Small parts can jump out of an open tape pocket while the tape moves. This slide comes forward with the tape to cover the part that arrives at the pick point, and draws back for each pick. Datum: drive peg at rest, x to the rear, y up, z=0 at the guide's outer side face.
- Peg: 3 mm diameter, up to z=1.4. It moves back 4.0, 6.8 or 9.4 mm for 4, 8 or 12 mm pitch. On the way it rises 0.5 mm, and at 12 mm it ends 0.9 mm lower than it began.
- Pick point: x=3.5, z=−11. Clear about half a pitch behind it.
- Guide: roof top at y=7.6. Two 2.95 mm rivets at (19,0.5) and (35,0.5), with 0.9 mm under their heads.
- The guide lifts 12° about (65,−7). The peg must leave, and be found again on closing.
- A light spring, 22 mm long when fitted and anchored at (−9.7,11), z=−4.2, pulls the slide forward with up to 1.6 N.
- 3,000 a year.

With 0.9 mm under the rivet heads, 0.6 mm sheet slides freely. Stainless 304 is laser-cut and bent into an angle: one leg runs on the guide's side, the other lies 0.4 mm above its roof.

The tongue on the upper leg starts 2 mm ahead of the pick point and is 9.5 mm long. Drawn back, its front edge stands about 2, 4.8 or 7.4 mm behind the point. At 4 mm pitch that is only just half a pitch.

Two slots, 10.5 mm between end centres, ride on the rivets and allow the 9.4 mm travel.

An open fork takes the peg, so the slide lifts off with the guide. It is 3.2 mm wide and flares to 6.5 mm at its mouth to catch the peg again. A bent ear behind the tongue takes the spring, which holds the fork forward while the guide is up.

The part in OpenSCAD (millimetres):

```openscad
/*
Shutter. Covers the part while the tape moves; the swing lever's peg draws it back for the pick.

While the guide is lifted its spring holds it forward, where the flared fork finds the peg again.

Here z=0 is the slide's inner face, which lies at z=0.2 from the brief's datum: 0.2 off the guide and 0.1 under the rivet heads.
*/

$fn = 96;
eps = 0.01;

TRACK_Y = 57;
LIP = 0.8;
SPROCKET = [26.5, 38];
SHUTTER_PEG = SPROCKET + 13.5 * [cos(105), sin(105)];
GUIDE_T = 0.8;
SHUTTER_T = 0.6;
SHUTTER_Z = -0.3;
SHUTTER_RIVETS = [[42, 51.5], [58, 51.5]];
TONGUE = [SPROCKET.x - 2, 34];
// ears for the shutter's spring
EAR_Y = 62;
EAR_Z = -4.7;
EAR_WIDTH = 3.4;

front = 15;
back = 66;
top = TRACK_Y + LIP + GUIDE_T + 0.4 - SHUTTER_T;
x = SHUTTER_PEG.x;
first = TONGUE[0] - front;
last = TONGUE[1] - front;
eye = SHUTTER_Z - SHUTTER_T - EAR_Z;

function unit(v) = v / norm(v);
function xy(c) = [c[0], c[1]];

// The points of corner p, between its neighbours a and b, rounded to radius r.
function rounded(a, p, b, r) =
    r == 0 ? [p] :
    let (
        u = unit(a - p),
        v = unit(b - p),
        half = acos(u * v) / 2,
        centre = p + unit(u + v) * r / sin(half),
        start = p + u * r / tan(half) - centre,
        from = atan2(start.y, start.x),
        sweep = -sign(cross(u, v)) * (180 - 2 * half),
        steps = ceil($fn * abs(sweep) / 360)
    )
    [for (i = [0:steps]) let (t = from + sweep * i / steps) centre + r * [cos(t), sin(t)]];

// A polygon of [x, y, radius] corners.
module outline(corners) {
    n = len(corners);
    polygon([
        for (i = [0:n - 1])
            each rounded(xy(corners[(i + n - 1) % n]), xy(corners[i]), xy(corners[(i + 1) % n]), corners[i][2])
    ]);
}

// Bends a flange, inside radius one thickness, off a sheet's edge that runs along x from the origin, y outward.
// angle is 90 (up) or -90 (down). The children lie in the flange's plane, x along the edge and y outward.
module flange(width, thickness, angle) {
    centre = angle > 0 ? 2 * thickness : -thickness;
    inner = thickness;
    outer = 2 * thickness;
    step = 360 / $fn;
    rotate([90, 0, 90])
        linear_extrude(width)
            translate([0, centre])
                scale([1, -sign(angle)])
                    polygon([
                        [-eps, outer],
                        for (a = [0:step:90]) outer * [sin(a), cos(a)],
                        [outer, -eps],
                        [inner, -eps],
                        for (a = [0:step:90]) inner * [cos(a), sin(a)],
                        [-eps, inner]
                    ]);
    translate([0, 0, centre])
        rotate([angle, 0, 0])
            translate([0, 0, -centre])
                children();
}

// The flat of a tab with a spring's eye at this height.
module ear(height) {
    difference() {
        outline([[0, 0, 0], [EAR_WIDTH, 0, 0], [EAR_WIDTH, height + 1.5, 1], [0, height + 1.5, 1]]);
        translate([EAR_WIDTH / 2, height])
            circle(0.5);
    }
}

module slot(length, width) {
    hull()
        for (side = [-1, 1])
            translate([side * length / 2, 0])
                circle(d = width);
}

module shutter() {
    linear_extrude(SHUTTER_T)
        difference() {
            outline([
                [front, top, 0], [front, 47, 1], [x - 3.6, 47, 0.5], [x - 1.6, 49.8, 1],
                [x - 1.6, 54, 1.5], [x + 1.6, 54, 1.5], [x + 1.6, 49.8, 1], [x + 2.9, 47, 0.5],
                [back, 47, 2], [back, top, 0]
            ]);
            for (place = SHUTTER_RIVETS)
                translate(place - [4.75, 0])
                    slot(10.5, 3.1);
        }
    translate([front, top, 0])
        flange(back - front, SHUTTER_T, -90) {
            union() {
                linear_extrude(SHUTTER_T)
                    outline([
                        [0, 0, 0], [back - front, 0, 0], [back - front, 4, 1], [last + 6, 4, 1],
                        [last + 6, 1.3, 0.5], [last, 1.3, 0.3], [last, 16.5, 1], [first, 16.5, 1],
                        [first, 4, 1], [0, 4, 1]
                    ]);
                translate([last, eye + EAR_WIDTH / 2, 0])
                    rotate(-90)
                        flange(EAR_WIDTH, SHUTTER_T, 90)
                            linear_extrude(SHUTTER_T)
                                ear(EAR_Y - top - 3 * SHUTTER_T);
            }
        }
}

translate([-SHUTTER_PEG.x, -SHUTTER_PEG.y, 0])
    shutter();
```
